At each end of a robot's lift stroke a steel collar, Ø38, on the Ø20 shaft comes up against the end of a ball nut, Ø39, and something soft has to lie between them. The drive can press with 900 N at its peak, the shaft also slides through cover openings of Ø43, and the soft part must stay against its collar when the shaft moves away. Two go on each robot, 3,000 a year, in a dry hall with some grease about.

A flat ring of urethane does the job. It takes grease and repeated squeezing better than natural rubber, and it can be cut from sheet on a steel-rule die, which is a cheap tool for 3,000 a year.

The ring is Ø39 outside, the same as the nut, so the whole end of the nut bears on it. That also leaves 2 mm all round in the cover openings. Over the nut's flat end, about 790 mm², the drive's 900 N gives only 1.1 N/mm².

The bore is 19.6 mm, 0.4 mm under the shaft. The ring grips by its own stretch and stays by the collar without glue, yet it can be pushed along by hand when it needs changing. It is 3 mm thick, so the two rings take only 6 mm from the stroke.

The part in OpenSCAD (millimetres):

```openscad
// Buffer.

$fn = 96;

buffer_d = 39;
buffer_bore = 19.6;
buffer_t = 3;

eps = 0.01;

module buffer() {  // its bore grips the shaft
    difference() {
        cylinder(d = buffer_d, h = buffer_t);
        translate([0, 0, -eps])
            cylinder(d = buffer_bore, h = buffer_t + 2 * eps);
    }
}

buffer();
```
